A seabed crawler hangs from a single M16 eye bolt to DIN 580, with a 27 mm thread and a 35 mm collar. This piece joins that bolt to the top of the lifting hoop, an aluminium tube of 50 mm diameter whose level part is 144 mm long. The pull is 4,000 N straight up. A guard cage nearby rises to 55 mm above the tube's centre line, and the hook should meet the eye clear above it. It lives in salt water; one is made.

The hoop's wall is too thin to tap, and the eye has to stand above the cage. Both ask for a solid block on the tube. I mill it from 60 mm square 6061 bar, which welds to the hoop and holds the whole collar.

Its underside has a 50 mm hollow that sits over the tube and reaches 13 mm down its flanks. That locates the block and leaves a seam 60 mm long on each side. With a 4 mm throat the two seams carry 4,000 / 480 = 8 MPa. The top is 105 mm above the tube's centre line, 50 mm over the cage.

The M16 thread is 32 mm deep, so the bolt's 27 mm goes fully home and the collar seats. About 38 mm of solid metal remain between the drill's point and the tube. The block is tumbled before welding to take off sharp edges.

CAD program (OpenSCAD, mm):

```openscad
// Eye block.

$fn = 96;
eps = 0.01;

HOOP_D = 50;
// from the hoop's centre line
EYE_BLOCK = 60;
EYE_SEAT = 12;
EYE_TOP = 105;

// for a DIN 580 eye bolt
EYE_HOLE_D = 16;
EYE_HOLE_DEPTH = 32;
EYE_HOLE_PITCH = 2;

// A blind thread, down from the origin. It is drilled three pitches deeper.
module tapped(d, depth, pitch) {
    core = (d - pitch) / 2;
    deep = depth + 3 * pitch;
    rotate_extrude()
        polygon([
            [0, eps],
            [0, -deep - core / tan(59)],
            [core, -deep],
            [core, -depth],
            [d / 2, -depth],
            [d / 2, eps]
        ]);
}

difference() {
    translate([-EYE_BLOCK / 2, -EYE_BLOCK / 2, EYE_SEAT])
        cube([EYE_BLOCK, EYE_BLOCK, EYE_TOP - EYE_SEAT]);
    rotate([0, 90, 0])
        cylinder(h = EYE_BLOCK + 2 * eps, d = HOOP_D, center = true);
    translate([0, 0, EYE_TOP])
        tapped(EYE_HOLE_D, EYE_HOLE_DEPTH, EYE_HOLE_PITCH);
}
```
